- Two cables enter a motor's dust hood through a small door. This part keeps grit and spray out round them.
- Datum: the door's bottom edge and its centreline.
- The door has two slots, open at the bottom, 9 mm wide and 32 high, at 23.5 either side of centre.
- Cables: one of 7 mm, one of 5 mm. Both rest 14 mm up with the cart empty, and 21.5 mm up with a full pallet aboard. They move with a sprung wheel, 8 down and 12 up from the 14.
- The door is put on after the cables are plugged in, so the part must pass over them sideways.
- Room: the hood's opening behind the door, 85 wide and 46 high.
- 40 a year.

The cables move 20 mm up and down, so a fixed grommet would drag on them. A soft flap that parts and closes again follows them instead.

I cut it on a knife plotter from 2 mm self-adhesive sponge rubber, which needs no die and sticks to the door's inner face. At 80 x 42 mm it covers both slots and fits the hood's opening with 2.5 mm to spare at each side.

A slit runs up from the bottom edge behind each slot, 32 mm high. The flap can thus be pushed over cables that are already plugged in, and the 7 mm cable at its highest, with its top at 29.5 mm, still lies within the slit.

Each slit is a single knife cut, whose edges touch. A slit 1.5 mm wide would stay open over its whole height, and a laser would burn away some tenths of a millimetre. Nor is there a hole where a cable rests: one of 7 mm would leave the 5 mm cable 1 mm of air all round, and with a full pallet aboard both cables stand 7.5 mm higher and would leave their holes open. With plain cuts, only a small wedge above and below each cable stays open.

The price is that the cables hold the rubber open where they rest, and in time it keeps some of that shape. A flap that no longer closes is replaced. The adhesive that shows in the door's slots is dusted with talc, so that it doesn't stick to the cables.

The model, in build123d, which draws each cut 0.1 mm wide so that it shows:

```python
"""Door flap. Sponge rubber behind the door's slots, with a knife cut for each cable"""

from build123d import *

DOOR_SLOT = (9, 32)
FLAP, FLAP_SLIT = (80, 42, 2), 0.1  # a single knife cut, whose edges touch; the 0.1 only lets it show
MOTOR_SOCKET_Z = (75, 122)  # power and brake, encoder


def span(size):
    return -size / 2, size / 2


ACROSS = Plane.YZ  # the door's own plane: y across, z up
DOOR_CABLES = span(MOTOR_SOCKET_Z[1] - MOTOR_SOCKET_Z[0])

wide, high, thick = FLAP
with BuildPart() as flap:
    with BuildSketch(ACROSS):
        Rectangle(wide, high, align=(Align.CENTER, Align.MIN))
        with Locations(*[(y, 0) for y in DOOR_CABLES]):
            Rectangle(FLAP_SLIT, 2 * DOOR_SLOT[1], mode=Mode.SUBTRACT)
    extrude(amount=-thick)

result = flap.part
```
